An operator swings a wheel dresser through 135 degrees by hand, and this part joins his handle to the dresser's upright shaft while letting the shaft rise and fall by 25 mm. It stands on the floor of an iron pocket; heights count from there. The shaft, 24.96 mm across, passes up through it and has a 6.1 mm wide upright slot for a 6 x 40 cross pin at 12 mm. The handle has an M10 stud 10 mm long, at 38 mm, and takes 200 N at 88 mm from the axis; seen from above, it stands 45 degrees clockwise from the pin. At 55 mm sits the hand nut that carries the shaft. The nut must turn freely but not lift; its recess is 36.1 mm across and 16.5 mm deep, with an M8 set screw 8.1 mm above its underside, reaching in to radius 15.6 mm. Spray reaches it. Make 40 yearly.

Apart from two cross holes, all the features lie round one axis, so this is a turned hub of C45, blackened against the spray. Its 25 mm bore lets the shaft slide.

The hub is 46 mm across. That leaves a 10.5 mm wall, just enough for the handle's 10 mm stud to stop short of the shaft; below 45 mm it would touch. It also hides the 40 mm cross pin. The hand gives 200 x 0.088 = 17.6 N m, which shears the pin at two places with about 700 N each, 25 N/mm².

The nut rests on the hub's top at 55 mm, on a shoulder 5 mm wide, so its load goes down through the hub to the pocket floor. Above it a 36 mm neck, 16 mm high, centres the nut. A groove 8.2 mm wide and 31 mm across at its root takes the set screw, which lets the nut turn but not rise.

The part in OpenSCAD (millimetres):

```openscad
// Dresser lever.

$fn = 96;

LEVER_ANGLE = -45;
LEVER_HUB = [46, 55];          // diameter, height
NUT_NECK = [36, 16];           // diameter, height above the hub
NUT_GROOVE = [31, 4, 12.2];    // diameter, low and high side above the hub
BORE = 25;
EDGE = 0.3;
HANDLE_HOLE = [10, 14, 38];    // diameter, depth, z
PIN_HOLE = [6, 12];            // diameter, z
eps = 0.01;

// An anticlockwise section [r, z] with a chamfer on each outer corner.
function chamfered(profile, c) =
    let (n = len(profile))
    [for (k = [0 : n - 1])
        let (p = profile[k],
             a = profile[(k + n - 1) % n] - p,
             b = profile[(k + 1) % n] - p)
        each cross(a, b) < 0 ? [p + c * a / norm(a), p + c * b / norm(b)] : [p]];

// A turned body from z = start through steps [diameter, z at its end], with chamfers of edge.
module stepped(start, steps, bore, edge) {
    profile = [
        [bore / 2, start],
        for (k = [0 : len(steps) - 1])
            each [[steps[k][0] / 2, k == 0 ? start : steps[k - 1][1]],
                  [steps[k][0] / 2, steps[k][1]]],
        [bore / 2, steps[len(steps) - 1][1]]
    ];
    rotate_extrude() polygon(chamfered(profile, edge));
}

module cross_hole(z, d = 6) {
    translate([0, 0, z]) rotate([0, 90, 0]) cylinder(d = d, h = 60, center = true);
}

module handle_hole(d, depth, z) {
    rotate([0, 0, LEVER_ANGLE])
        translate([LEVER_HUB[0] / 2 - depth, 0, z])
            rotate([0, 90, 0]) cylinder(d = d, h = depth + eps);
}

neck = NUT_NECK[0];
height = NUT_NECK[1];
root = NUT_GROOVE[0];
low = NUT_GROOVE[1];
high = NUT_GROOVE[2];
top = LEVER_HUB[1];

difference() {
    stepped(0, [LEVER_HUB, [neck, top + low], [root, top + high], [neck, top + height]], BORE, EDGE);
    handle_hole(HANDLE_HOLE[0], HANDLE_HOLE[1], HANDLE_HOLE[2]);
    cross_hole(PIN_HOLE[1], PIN_HOLE[0]);
}
```
